Each end of a nitrogen-filled soldering tunnel has a gate that opens for the work, and air drifts in. We want a distributor just inside the gate that blows nitrogen down across the opening, evenly over its width. The tunnel's side walls are 2 mm sheet with inner faces 560 mm apart, each with a 10.5 mm hole on the distributor's axis. A gas fitting comes through one hole and a plug through the other, both with M10 × 1 threads 8 mm long, and these also hold the distributor. The axis lies 25 mm inside the gate and 25 mm above the opening's top edge, and work may pass right up to that edge. The opening is 546 mm wide at its widest. The supply is up to 75 l/min, the surroundings reach about 200 °C, and 80 are needed a year.

Stock tube does nearly everything here. I take 304 tube, 13 mm outside with a 2 mm wall, because it stands the heat without paint. Its 9 mm bore is already the tapping size for M10 × 1, so the ends only need a tap, 10 mm deep. Sawn to 560 mm, it fits between the walls, and fitting and plug draw them against its ends.

A row of 27 holes of 1.5 mm, 20 mm apart, points down. It spans 520 mm, so the outer jets lie 13 mm inside the opening's edges. Together the holes have 48 mm², less than the bore's 64 mm², so the far end still gets its share. At 75 l/min the gas leaves at 1.25e-3 / 48e-6 = 26 m/s. The tube's underside stays 18.5 mm above the opening, clear of the work.

CAD program (CadQuery, mm):

```python
"""Gas curtain. It spans the tunnel behind a gate, and blows nitrogen down across the opening."""

import cadquery as cq

TUNNEL_HALF = 280
CURTAIN = (13, 2)
CURTAIN_JETS = (1.5, 20, 27)

(d, wall), (jet, pitch, count) = CURTAIN, CURTAIN_JETS

jets = cq.Workplane("XY").rarray(1, pitch, 1, count).circle(jet / 2).extrude(-d / 2)

result = (
    cq.Workplane("XZ")
    .circle(d / 2)
    .circle(d / 2 - wall)
    .extrude(TUNNEL_HALF, both=True)
    .faces(">Y").workplane().hole(10, 10)  # M10 x 1
    .faces("<Y").workplane().hole(10, 10)
    .cut(jets)
)
```
